- Idler wheel of a pool robot's track. It also drives a brush.
- Datum: wheel axis; w outward from the hull's side plate.
- Track: internal teeth at 9.79 mm pitch, 23 of them round this wheel (pitch radius 35.8 mm). The teeth end at w 35.4, and the track's side lip starts at w 38.8.
- Bearing: a fixed plastic bush, 58.3 mm outside at its outer end and 59.0 at its foot, from w 2.5 to 28.8. Its end face takes thrust.
- Inside the bush is a hollow stub with a bore of about 51 mm. Through it comes the brush's pinion: 18 teeth, module 1.5, w 15 to 27, axis 7.5 mm off the wheel's. Its plain end, 20 mm across, reaches w 28.5 and bears on the wheel's web, which keeps the pinion in.
- A fixed keeper overhangs the rim at w 38.2, inward to 31 mm from the axis.
- A flat hub cap is fixed by four 4 mm pegs on a 13 mm radius.
- Load: 90 N in each run of track, 180 N in all; 93 rpm, under water with grit.
- 60,000 a year.

The pinion's axis is 7.5 mm off the wheel's, which asks for an internal gear with 18 + 2 × 7.5 / 1.5 = 28 teeth. With its wall that ring is about 50 mm across, so it just turns inside the 51 mm stub. The rim therefore runs outside the stub, on the bush. One web from w 29 to 32 joins rim and ring.

The large bearing keeps pressure low: 180 / (58 × 26) = 0.12 MPa, which suits a wet plastic pair.

Glass-filled PBT is stiff and takes up little water, so teeth and bore keep their size. Injection moulding forms both sets of teeth at once.

A 2.2 mm flange ending at w 38 runs between the track's teeth and its lip. It guides the track and gives the keeper something to hold. Four ribs stiffen the web, and four bosses take the cap's pegs, with sunk seats behind for their staked heads.

CAD program (build123d, mm):

```python
"""Small wheel. Its rim's bore runs on a bush round the hull's hollow stub, through which the brush's pinion passes."""

from math import acos, atan2, copysign, cos, pi, radians, sin, tan
from build123d import *

THIN = 3  # the hub cap's thickness
DRAFT = 0.6
PEG_HOLE = 4.2
STAKE_D = 6.4
BIG_TEETH = 43
SMALL_TEETH = 23
BIG_PITCH_R = 67
SMALL_PITCH_R = BIG_PITCH_R * SMALL_TEETH / BIG_TEETH
BAND, TREAD = 1.35, 4.2  # from the track's pitch line to its faces, and to its ribs and teeth
TRACK_FROM = 3
TRACK_STRETCH = 1
RIM_END, RIM_FLANGE, RIM_WALL, WEB_FROM, WEB_TO = 38, 2.2, 2.2, 29, 32
CAP_FACE = 42
CAP_HOLDS, CAP_PEG_R, CAP_PEG_Z = 4, 13, 33  # the cap's pegs: their number, their radius, and the height at which their heads grip
MODULE = 1.5
SMALL_RING_TEETH = 28
BACKLASH = 0.35
GEAR_FROM = 15


def plane(axis, at=0):
    """The plane across an axis. Its coordinates are (y, z), (x, z) or (x, y)."""
    return {"x": Plane.YZ.offset(at), "y": Plane.XZ.offset(-at), "z": Plane.XY.offset(at)}[axis]


def outline(corners, inset=0, on=Plane.XY):
    """A closed outline through corners (u, v) or (u, v, radius), moved inward by inset."""
    spots = [Vector(*c[:2]) for c in corners]
    ring = list(zip(spots[-1:] + spots, spots, spots[1:] + spots[:1], corners))
    hand = copysign(1, sum(p.cross(q).Z for _, p, q, _ in ring))
    bends = []
    for before, p, after, corner in ring:
        a, b = (p - before).normalized(), (after - p).normalized()
        turn = atan2(a.cross(b).Z, a.dot(b))
        p += Vector(-a.Y - b.Y, a.X + b.X) * (hand * inset / (1 + a.dot(b)))
        r = max(corner[2] - inset * copysign(1, turn * hand), 0.4) if corner[2:] and corner[2] else 0
        run = r * tan(abs(turn) / 2)
        bends.append([p - a * run, p + (b - a).normalized() * r * (1 / cos(turn / 2) - 1), p + b * run] if r else [p])
    bends = [[on.from_local_coords(p) for p in bend] for bend in bends]
    edges = []
    for bend, following in zip(bends, bends[1:] + bends[:1]):
        edges += [Edge.make_three_point_arc(*bend)] if len(bend) > 1 else []
        edges.append(Edge.make_line(bend[-1], following[0]))
    return Wire(edges)


def rect(u0, u1, v0, v1, r=0):
    return ((u0, v0, r), (u1, v0, r), (u1, v1, r), (u0, v1, r))


def stepped(corners, axis, *levels):
    """A straight loft of one outline through levels (place, inset)."""
    return Solid.make_loft([outline(corners, inset, plane(axis, at)) for at, inset in levels], ruled=True)


def lean(length, draft=DRAFT):
    return abs(length) * tan(radians(draft))


def tapered(corners, axis, start, end, inset=0, draft=DRAFT):
    """An extrusion with draft, which narrows from start to end."""
    return stepped(corners, axis, (start, inset), (end, inset + lean(end - start, draft)))


def rod(axis, u, v, start, end, d, draft=0):
    """A boss or hole along an axis; with draft it narrows from start to end."""
    on = plane(axis, start)
    way = plane(axis, end).origin - on.origin
    foot = Plane(on.from_local_coords((u, v)), z_dir=way)
    if draft:
        return Solid.make_cone(d / 2, d / 2 - lean(way.length, draft), way.length, foot)
    return Solid.make_cylinder(d / 2, way.length, foot)


def around(shape, count, first=0):
    return [shape.rotate(Axis.Z, first + 360 * k / count) for k in range(count)]


def gear_outline(teeth, z, tip, root, thinner):
    """Involute teeth at 20 degrees, one of them on +x. With a negative thinner it is the hollow of a ring gear."""
    pitch = MODULE * teeth / 2
    base = pitch * cos(radians(20))
    roll = lambda r: tan(acos(min(base / r, 1))) - acos(min(base / r, 1))
    half = lambda r: (pi * MODULE / 2 - thinner) / (2 * pitch) + roll(pitch) - roll(r)
    low = max(base, root)
    flank = (low, (low + tip) / 2, tip)
    edges = []
    for k in range(teeth):
        spot = lambda r, way, n=k: Vector(r * cos(2 * pi * n / teeth + way * half(r)), r * sin(2 * pi * n / teeth + way * half(r)), z)
        edges += [Edge.make_three_point_arc(*(spot(r, -1) for r in flank)), Edge.make_line(spot(tip, -1), spot(tip, 1)), Edge.make_three_point_arc(*(spot(r, 1) for r in flank[::-1]))]
        floor = [spot(low, 1), *([spot(root, 1), spot(root, -1, k + 1)] if root < low else []), spot(low, -1, k + 1)]
        edges += [Edge.make_line(p, q) for p, q in zip(floor, floor[1:])]
    return Wire(edges)


def rim_radii(pitch_r):
    """Tips and roots of a wheel's teeth, and the bore of its rim."""
    return pitch_r - BAND + TRACK_STRETCH, pitch_r - TREAD - 0.3, pitch_r - TREAD - 0.3 - RIM_WALL


def sprocket(pitch_r, teeth, ring_teeth, first):
    """What both wheels share: a toothed rim with its flange, a web, and a ring gear."""
    tip, root, bore = rim_radii(pitch_r)
    flange, ring_r = RIM_END - RIM_FLANGE, MODULE * ring_teeth / 2
    with BuildPart() as wheel:
        with BuildSketch(Plane.XZ):
            Polygon((bore + 0.8, TRACK_FROM), (root - 0.38, TRACK_FROM), (root, flange), (tip, flange), (tip, RIM_END), (bore + 0.1, RIM_END),
                    (bore, WEB_TO), (0, WEB_TO), (0, WEB_FROM), (bore + 0.14, WEB_FROM), (bore + 0.5, TRACK_FROM + 0.6), align=None)
        revolve(axis=Axis.Z)
        tooth = tapered(((root - 0.9, -1.9), (tip, -1.1), (tip, 1.1), (root - 0.9, 1.9)), "z", flange, TRACK_FROM + 0.5)
        add(around(tooth, teeth, first + 180 / teeth))
        add(rod("z", 0, 0, WEB_FROM, GEAR_FROM, 2 * (ring_r + 1.25 * MODULE + RIM_WALL), DRAFT))
        add(Solid.make_loft([gear_outline(ring_teeth, z, ring_r + 1.25 * MODULE + wider, ring_r - 0.75 * MODULE + wider, -BACKLASH / 2 - 2.2 * wider)
                             for z, wider in ((GEAR_FROM, lean(WEB_FROM - GEAR_FROM)), (WEB_FROM, 0))], ruled=True), mode=Mode.SUBTRACT)
    return wheel.part


def peg_seats(d):
    """Where the heads of the small cap's pegs lie sunk in the wheel's web."""
    return around(rod("z", CAP_PEG_R, 0, WEB_FROM, CAP_PEG_Z, d, DRAFT), CAP_HOLDS)


with BuildPart() as wheel:
    add(sprocket(SMALL_PITCH_R, SMALL_TEETH, SMALL_RING_TEETH, 180))
    add(around(tapered(rect(4, 22, -1, 1), "z", WEB_TO - 0.5, WEB_TO + 4), 4, 45))
    add(around(rod("z", CAP_PEG_R, 0, WEB_TO, CAP_FACE - THIN, STAKE_D + 3.4, DRAFT), CAP_HOLDS))  # bosses for the cap
    add(peg_seats(STAKE_D + 0.4) + around(rod("z", CAP_PEG_R, 0, CAP_FACE - THIN, CAP_PEG_Z, PEG_HOLE, DRAFT), CAP_HOLDS), mode=Mode.SUBTRACT)

result = wheel.part
```
